Two steel plates, each 4.76 mm thick, form the floor and roof of an inspection robot's chassis, and this post holds them 70 mm apart, face to face. Each plate has a 9 mm hole on the post's axis. When someone leans on the robot's screen, one post can see about 150 N along its axis, as push or pull; the robot works indoors, and 900 posts are needed a year.

Only the length and two end threads are particular to this post, so I take stock 30 x 30 mm aluminium profile and saw it to 70 mm. Its core hole is 6.8 mm, the tapping size for M8, so both ends are tapped without drilling. Round bar would need two drilled holes.

The threads are 20 mm deep. An M8 x 20 screw through a 4.76 mm plate engages about 15 mm, and 30 mm of the core stays untapped between the threads.

Strength doesn't set the section: 150 N over about 425 mm² is 0.4 MPa. The 30 mm square end does more, as it gives each plate a broad seat that resists rocking. The four 8 mm slots come with the profile and are not used here.

The model, in build123d:

```python
"""Base post."""

from functools import cache
from build123d import *

UP = (0, 0, 1)
DOWN = (0, 0, -1)
UNDER = (Align.CENTER, Align.CENTER, Align.MAX)
PROFILE, PROFILE_CORE, BASE_POST_L = 30, 6.8, 70


def facing(way, *points):
    """Places whose z points that way."""
    return [Location(Plane(p, z_dir=way)) for p in points]


def sunk(places, depth, over=False):
    return [p * Pos(0, 0, -depth) * Rot(180 * over, 0, 0) for p in places]


def drill(places, d, depth, frame=Pos(), sink=0):
    """Holes under these places, in a piece that stands at frame; sink is the diameter of a 90 degree countersink."""
    places = [frame.inverse() * p for p in places]
    with Locations(*sunk(places, -0.5)):
        Cylinder(d / 2, depth + 0.5, align=UNDER, mode=Mode.SUBTRACT)
    if sink:
        with Locations(*places):
            Cone(0, sink / 2, sink / 2, align=UNDER, mode=Mode.SUBTRACT)


@cache
def post_section():
    """Profile 30 x 30 with four slots of 8."""
    half = [(4, 15), (4, 12.9), (8.25, 12.9), (8.25, 10.5), (4, 6.25)]
    with BuildSketch() as section:
        RectangleRounded(PROFILE, PROFILE, 2)
        with PolarLocations(0, 4):
            Polygon(*half[::-1], *[(-x, y) for x, y in half], align=None, mode=Mode.SUBTRACT)
        Circle(PROFILE_CORE / 2, mode=Mode.SUBTRACT)
    return section.sketch


POST_THREAD = 20


def post_ends(length):
    return facing(UP, (0, 0, length)) + facing(DOWN, (0, 0, 0))


length = BASE_POST_L

with BuildPart() as profile:
    extrude(post_section(), amount=length)
    drill(post_ends(length), 8, POST_THREAD)

result = profile.part
```
